- A 1,050 kg switchboard is craned in whole, from a spreader with four upright slings. This part gives two of the four lifting points; 200 are needed a year.
- It sits against the inner face of a side wall of 1.9 mm sheet. Datum: that face, the cubicle's front (y = 0, backward) and the ground (z = 0).
- Lifting points: y 165 and 740. Shackle pins up to 20 mm.
- The wall has a large window below, whose top edge is at z 1805. Its top fold begins at z 1844.
- The roof's upper face is at z 1850. Roof and fold have openings at both lifting points, 52 mm long and reaching at least 7.3 mm in from the wall's face.
- Load: if only two diagonal slings pull, 1,050 x 9.81 / 2 = 5.2 kN on one point, straight up.
- Indoors, damp; it stays in place after the lift.

Thin sheet can't hold a shackle, so the pull has to enter through thicker plate and spread along the wall. One flat piece of 6.35 mm mild steel does both. It is laser-cut, needs no bend, and is welded to the wall before powder coating. It also fits the 7.3 mm openings in the roof.

The bar is 625 mm long and joins both ears, so the strip of wall above the window is stiffened from one lifting point to the other. Its height of 32 mm fits between the window, 3 mm below, and the wall's fold, 4 mm above.

Each ear is 50 mm wide with a round top and a 22 mm hole at z 1872. The hole's lower edge is 11 mm above the roof, which leaves room under the shackle pin. Beside the hole 28 x 6.35 = 178 mm² remains: 5,200 / 178 = 29 MPa, far below the steel's 235. The inner corners between ears and bar have a 4 mm radius, to soften the notch.

The part in CadQuery (millimetres):

```python
"""Lifting bar. Welded inside a side wall, over its bus window. The line-up hangs from a spreader by the ears of two."""

import cadquery as cq

PLATE = 6.35
BUS_WINDOW = (140, 780, 1600, 1805)
EAR_YS = (165, 740)
EAR_Z = 1872
EAR_W = 50
EAR_HOLE = 22

r = EAR_W / 2
y0, y1 = EAR_YS
bottom = BUS_WINDOW[3] + 3
top = bottom + 32

bar = (
    cq.Workplane("YZ")
    .moveTo(y0 - r, bottom)
    .lineTo(y1 + r, bottom)
    .lineTo(y1 + r, EAR_Z)
    .threePointArc((y1, EAR_Z + r), (y1 - r, EAR_Z))
    .lineTo(y1 - r, top)
    .lineTo(y0 + r, top)
    .lineTo(y0 + r, EAR_Z)
    .threePointArc((y0, EAR_Z + r), (y0 - r, EAR_Z))
    .close()
    .extrude(PLATE)
)

# inner corners, where the ears rise from the bar
bar = bar.edges("|X").filter(lambda e: abs(e.Center().z - top) < 0.01).fillet(4)

holes = (
    cq.Workplane("YZ")
    .pushPoints([(y, EAR_Z) for y in EAR_YS])
    .circle(EAR_HOLE / 2)
    .extrude(PLATE)
)

result = bar.cut(holes)
```
